This part closes the back of a 60 mm square servo motor over its encoder. The motor must be wired, set and tested with it off. IP54; 600 a year.

Datum: motor axis and the end shield's rear face, depth rearward. The shield has a 51.85 mm pilot, 1 mm high. The encoder board is 43 mm across, and its screw heads reach a depth of 9.9. Another housing stands at 14.5.

Four M3 × 20 screws at (±16.5, ±26) pass through this part and 6 mm of shield, and need 6 mm of thread beyond. The motor's flange screws, at (±24.75, ±24.75) with 9.2 mm washers, are tightened from behind, past this part.

Two 7 mm cables leave upward at x = −35.5 and −45.5, with their axes on the datum face; the shield holds the other half of each. Rubber inserts, 9.3 × 7 mm, seal them at y = 3.5. The rest of the joint, metal on metal, is shut with flange sealant. There is room to x = −52 and y = −15.5.

Since the cables lie on the joint itself, the cap needs only half of each cable way, and no wire passes through it. It lifts off a motor that is fully wired.

It is milled from 6061, 12.5 mm deep, which leaves 2 mm to the next housing. A 2 mm floor gives a 52 mm room 10.5 mm deep, 0.6 mm clear of the board's screw heads. The same room slips over the shield's pilot with 0.15 mm of play.

At the side an outlet reaches to x = −51.5. Its roof is 11 mm thick, enough to shut in the 7 mm inserts: each way is 7.4 mm wide and swells to 9 mm round the insert, which is squeezed as the cap closes.

The corners are fluted so a key reaches the flange screws. The M3 heads lie in notches 4.5 mm deep. That leaves 8 mm under each head, so a 20 mm screw has 20 − 8 − 6 = 6 mm of thread.

CAD program (build123d, mm):

```python
"""Encoder cap. No wire passes through it, so the motor is wired, zeroed and tested before it goes on. Its z is 0 on the face that meets the end shield, and depth runs toward -z."""

import math
from build123d import *

CLEARANCE = {2.5: 2.7, 3: 3.4, 4: 4.5, 5: 5.5}
MOTOR_W = 60
FLUTE_FROM = 20
FLUTE_R = 4.75
LOBE_R = 3
ENCODER_CAP_T = 12.5
TIE_SCREWS = [(x, y) for x in (-16.5, 16.5) for y in (-26, 26)]
TIE_NOTCH_R = 3.6
TIE_NOTCH_DEPTH = 4.5
CAP_ROOM_D = 52
CAP_FLOOR = 2
OUTLET_END, OUTLET_TOP, OUTLET_BOTTOM, OUTLET_WALL, OUTLET_ROOF, OUTLET_R = -51.5, 9, -13.5, 2, 11, 3.2
OUTLET_HOLES, CABLE_WAY_D, CABLE_WAY_R = (-35.5, -45.5), 7.4, 3
GROMMET_D = 9
GROMMET_SEAT_L = 6


def from_edge(points, y):
    """Places (x, z) on a face that looks along +y."""
    return [Location((x, y, z), (-90, 0, 0)) for x, z in points]


def motor_outline(outlet=False):
    """The square body, fluted at its corners for the flange screws; end shield and cap have the cable outlet too."""
    with BuildSketch() as outline:
        Rectangle(MOTOR_W, MOTOR_W)
        with GridLocations(MOTOR_W, MOTOR_W, 2, 2):
            RectangleRounded(MOTOR_W - 2 * FLUTE_FROM, MOTOR_W - 2 * FLUTE_FROM, FLUTE_R, mode=Mode.SUBTRACT)
        fillet(outline.vertices().filter_by(lambda v: max(abs(v.X), abs(v.Y)) > MOTOR_W / 2 - 0.01), LOBE_R)
        if outlet:
            with Locations((OUTLET_END, OUTLET_BOTTOM)):
                Rectangle(-OUTLET_END, OUTLET_TOP - OUTLET_BOTTOM, align=Align.MIN)
            fillet(outline.vertices().filter_by(lambda v: abs(v.X + MOTOR_W / 2) < 0.01 and round(v.Y, 2) in (OUTLET_BOTTOM, OUTLET_TOP)), OUTLET_R)
            fillet(outline.vertices().group_by(Axis.X)[0], 1)
    return outline.sketch


GROMMET_Y = OUTLET_TOP - OUTLET_ROOF / 2
CABLE_WAYS = ((CABLE_WAY_D, OUTLET_ROOF + 2 * OUTLET_R), (GROMMET_D, GROMMET_SEAT_L))  # diameter, length between the round ends


def cable_ways():
    """The two cables' ways through the outlet's roof, each widened to a seat that shuts its grommet in. Their axes lie on the seam, z = 0."""
    with BuildPart() as ways:
        for d, length in CABLE_WAYS:
            with BuildPart() as way:
                with Locations(from_edge([(x, 0) for x in OUTLET_HOLES], GROMMET_Y)):
                    Cylinder(d / 2, length + 2 * CABLE_WAY_R)
                fillet(way.edges().filter_by(GeomType.CIRCLE), CABLE_WAY_R)
    return ways.part


def cap_room():
    """Room for the encoder, and the way from there to the cable outlet."""
    low = OUTLET_BOTTOM + OUTLET_WALL
    with BuildSketch() as room:
        Circle(CAP_ROOM_D / 2)
        for end, top in ((OUTLET_END + OUTLET_WALL, OUTLET_TOP - OUTLET_ROOF), (OUTLET_WALL - MOTOR_W / 2, 6)):
            with Locations((end, low)):
                RectangleRounded(-end, top - low, OUTLET_R, align=Align.MIN)
    return room.sketch


def tie_notches():
    """Each tie screw's head lies in a notch that is open to the face and to the flute."""
    reach = MOTOR_W / 4
    with BuildSketch() as notches:
        for x, y in TIE_SCREWS:
            with Locations((x + math.copysign(reach / 2 - TIE_NOTCH_R, x), y + math.copysign(reach / 2 - TIE_NOTCH_R, y))):
                RectangleRounded(reach, reach, TIE_NOTCH_R)
    return notches.sketch


with BuildPart() as cap:
    extrude(motor_outline(outlet=True), -ENCODER_CAP_T)
    extrude(cap_room(), CAP_FLOOR - ENCODER_CAP_T, mode=Mode.SUBTRACT)
    extrude(Pos(0, 0, -ENCODER_CAP_T) * tie_notches(), TIE_NOTCH_DEPTH, mode=Mode.SUBTRACT)
    with Locations(TIE_SCREWS):
        Hole(CLEARANCE[3] / 2)
    add(cable_ways(), mode=Mode.SUBTRACT)

result = cap.part
```
